Each drone leg is a hollow shell, split in its own upright plane. This is the half with the male side of the seam; its partner has the recesses. We use 480 a year.

From the leg's top, an aluminium tang 18 by 14 (corners 4.5) goes 40 down inside, then a stem 12 square (corners 2) for 48 more. Two M4 bolts cross the seam at 10 and 30 below the top, with a flat metal plate 14 by 34 on the outside. The ankle is 332 below the top and 160 outward, pointing 17 degrees outward from straight down. There a rubber foot with a bore 10 wide and 12 deep is pushed on and glued.

A landing at 1 m/s lifts the foot with 370 N, 163 out from the thigh. The leg should give rather than snap. Mud, sun, -10 to 45 °C.

A leg that springs wants a tough plastic, and an open half leaves a two-part mould with no slides. I mould it in 30% glass-filled nylon, with the bolt holes along the pull.

The thigh runs straight down past the stem, turns out on a 60 mm knee and comes back toward the ground in a 350 mm arc. The closed leg is an oval, 28 by 25 at the top, 27 by 24 at the knee and 14 round at the ankle, with 3 mm walls. At the knee 60 N m over 1,112 mm³ is 54 MPa.

Three notched ribs, 1.8 thick, bear on the stem's end. They take the foot's moment there, so it doesn't prise the seam open at the top. Flats beside the tang seat the plates.

A lip 1.5 high and 1.2 wide follows both seams from below the tang to 24 short of the ankle and guides the glue. Two 2 mm pegs place the halves, one in the solid spigot for the foot.

CAD program (build123d, mm):

```python
"""Pegged leg half. The origin is on the axis of the drone's arm, 24 above the leg's top and 375 above the ground; z points up and x outward."""

import functools
import math
from build123d import *

Y = Vector(0, 1, 0)
Z = Vector(0, 0, 1)
CUT = Mode.SUBTRACT
CLEAR = {2: 2.4, 3: 3.4, 4: 4.5, 5: 5.5}
ARM_Z = 375
LEG_TOP = -24
TANG, TANG_CORNER, TANG_PLAY, LEG_BOLTS = (18, 14, 40), 4.5, 0.15, (-34, -54)
TANG_SIDE_PLAY = 0.05  # the bolts clamp the halves on the tang's flats
STEM = 12
STEM_L = 48
STEM_CORNER = 2
STEM_RIBS, RIB_T, RIB_PITCH, RIB_BACK, RIB_DRAFT = 3, 1.8, 8, 4, 1  # cross ribs in both halves bear on the stem's end
STEM_END = LEG_TOP - TANG[2] - STEM_L
KNEE_R, KNEE_ANGLE, SHIN_R, SHIN_ANGLE = 60, 55, 350, 17
LEG_SECTIONS = [(28, 25), (27, 24), (14, 14)]  # depth and width at the top, the knee and the ankle
LEG_FLAT = 10.5
LEG_WALL, LEG_DRAFT, LEG_PEG, PEG_PLAY, PEG_SLOT = 3, 3, 2, 0.2, 1.5  # two bonded halves
LAP_H, LAP_W, LAP_PLAY = 1.5, 1.2, 0.15  # the bond runs along a lip and a rebate, from below the tang to just above the ankle
FOOT_D, FOOT_BORE, FOOT_L = 14.5, 10, 12


def sin(degrees):
    return math.sin(math.radians(degrees))


def cos(degrees):
    return math.cos(math.radians(degrees))


def rod(point, way, d, length, mode=Mode.ADD):
    """A round boss or bore in the piece being built."""
    add(Solid.make_cylinder(d / 2, length, Plane(point, z_dir=way)), mode=mode)


SHIN_DROP = SHIN_R * (sin(KNEE_ANGLE) - sin(SHIN_ANGLE))
KNEE_Z = -ARM_Z + FOOT_D / 2 + FOOT_L * cos(SHIN_ANGLE) + SHIN_DROP + KNEE_R * sin(KNEE_ANGLE)


def on_knee(angle):
    return Plane((KNEE_R * (1 - cos(angle)), 0, KNEE_Z - KNEE_R * sin(angle)), x_dir=Y, z_dir=(sin(angle), 0, -cos(angle)))


def on_shin(angle):
    step = Vector(cos(angle) - cos(KNEE_ANGLE), 0, sin(angle) - sin(KNEE_ANGLE)) * SHIN_R
    return Plane(on_knee(KNEE_ANGLE).origin + step, x_dir=Y, z_dir=(sin(angle), 0, -cos(angle)))


def leg_rows(wall):
    """Straight down, out at the knee, and back toward the ground in one long arc. The hollow begins under the tang."""
    top, knee, ankle = LEG_SECTIONS
    start, end = (LEG_TOP - TANG[2] - wall, SHIN_ANGLE + 0.5) if wall else (LEG_TOP, SHIN_ANGLE)
    between = lambda a, b, t: [u + (v - u) * t for u, v in zip(a, b)]
    thigh = [start + (KNEE_Z - start) * k / 5 for k in range(5)]
    rows = [(Plane((0, 0, z), x_dir=Y, z_dir=-Z), between(top, knee, (z - LEG_TOP) / (KNEE_Z - LEG_TOP))) for z in thigh]
    rows += [(on_knee(KNEE_ANGLE * k / 3), knee) for k in range(3)]
    return rows + [(on_shin(KNEE_ANGLE + (end - KNEE_ANGLE) * k / 11), between(knee, ankle, k / 11)) for k in range(12)]


def leg_loft(wall):
    with BuildPart() as part:
        for plane, (depth, width) in leg_rows(wall):
            with BuildSketch(plane):
                Ellipse(depth / 2 - wall, width / 2 - wall, rotation=90)
        loft()
    return part.part


@functools.cache
def leg_outside():
    """With the foot's spigot, flats for the plates, and a top that slopes for draft."""
    ankle, wide = on_shin(SHIN_ANGLE), LEG_SECTIONS[0][1]
    with BuildPart() as part:
        add(leg_loft(0))
        add(Solid.make_cone(FOOT_BORE / 2, FOOT_BORE / 2 - 0.1, FOOT_L, ankle))
        with BuildSketch(Plane.YZ):
            drop = LEG_TOP - 0.1 - LEG_FLAT * sin(LEG_DRAFT)
            Polygon((0, LEG_TOP - 0.1), (LEG_FLAT, drop), (LEG_FLAT, LEG_TOP - TANG[2]), (wide, LEG_TOP - TANG[2] - 4), (wide, 0), (0, 0), align=None)
            mirror(about=Plane.YZ)
        extrude(amount=wide, both=True, mode=CUT)
    return part.part


def leg_ribs():
    """Notched for the stem. Ribs and notches are drafted both ways from the seam."""
    (depth, width), half = LEG_SECTIONS[0], STEM / 2 + TANG_PLAY
    with BuildPart() as part:
        with BuildSketch(Plane.XZ):
            with Locations([(0, STEM_END + RIB_BACK + k * RIB_PITCH) for k in range(STEM_RIBS)]):
                Rectangle(depth, RIB_T)
        extrude(amount=width / 2, both=True, taper=-RIB_DRAFT)
        with BuildSketch(Plane.XY.offset(STEM_END)) as notch:
            mouth = half + (half - STEM_CORNER) * sin(RIB_DRAFT)
            Trapezoid(2 * mouth, half, 90 - RIB_DRAFT, align=(Align.CENTER, Align.MIN))
            fillet(notch.vertices().group_by(Axis.Y)[-1], STEM_CORNER)
            mirror(about=Plane.XZ)
        extrude(amount=STEM_L, mode=CUT)
    return part.part


@functools.cache
def leg_inside():
    """The hollow between the ribs, the tang's pocket and the bolt holes."""
    with BuildPart() as part:
        add(leg_loft(LEG_WALL))
        add(leg_ribs(), mode=CUT)
        with BuildSketch(Plane.XY.offset(LEG_TOP)):
            RectangleRounded(TANG[0] + 2 * TANG_PLAY, TANG[1] + 2 * TANG_SIDE_PLAY, TANG_CORNER)
        extrude(amount=-TANG[2] - 2 * LEG_WALL)
        for z in LEG_BOLTS:
            rod((0, -LEG_FLAT, z), Y, CLEAR[4], 2 * LEG_FLAT)
    return part.part


def peg_solids(play):
    """One beside the tang and one in the foot's spigot; the second one's hole is a slot."""
    upper, lower = Vector(TANG[0] / 2 + 2.5, 0, sum(LEG_BOLTS) / 2), on_shin(SHIN_ANGLE).offset(FOOT_L / 2).origin
    d = LEG_PEG + play
    with BuildPart() as part:
        with BuildSketch(Plane(upper, x_dir=lower - upper, z_dir=-Y)):
            Circle(d / 2)
            with Locations(((lower - upper).length, 0)):
                SlotOverall(d + PEG_SLOT, d) if play else Circle(d / 2)
        extrude(amount=LEG_PEG + 2 * play, taper=2)
    return part.solids()


def lap_solids(play):
    """The lips along the inner side of both seams or, with play, their rebates."""
    rows = leg_rows(LEG_WALL)[1:-1]
    outer, inner = LEG_WALL / 2 + LAP_PLAY - play, LEG_WALL / 2 + LAP_PLAY + LAP_W + 8 * play
    with BuildPart() as part:
        for side in (-1, 1):
            with BuildSketch(Plane.XZ):
                with BuildLine():
                    points = [[Plane.XZ.to_local_coords(plane.origin + plane.y_dir * side * (depth / 2 - inward)) for plane, (depth, _) in rows] for inward in (outer, inner)]
                    if play:
                        points = [[row[0] + (row[0] - row[1]).normalized(), *row[1:-1], row[-1] + (row[-1] - row[-2]).normalized()] for row in points]
                    for row in points:
                        Spline(*row)
                    for end in (0, -1):
                        Line(points[0][end], points[1][end])
                make_face()
            extrude(amount=LAP_H + play, dir=-Y)
    return part.solids()


def seam_solids(pegged):
    return [*peg_solids(0), *lap_solids(0)] if pegged else [*peg_solids(PEG_PLAY), *lap_solids(LAP_PLAY)]


pegged = True

with BuildPart() as part:
    add(leg_outside())
    add(leg_inside(), mode=CUT)
    split(bisect_by=Plane.XZ, keep=Keep.BOTTOM if pegged else Keep.TOP)
    add(seam_solids(pegged), mode=Mode.ADD if pegged else CUT)

result = part.part
```
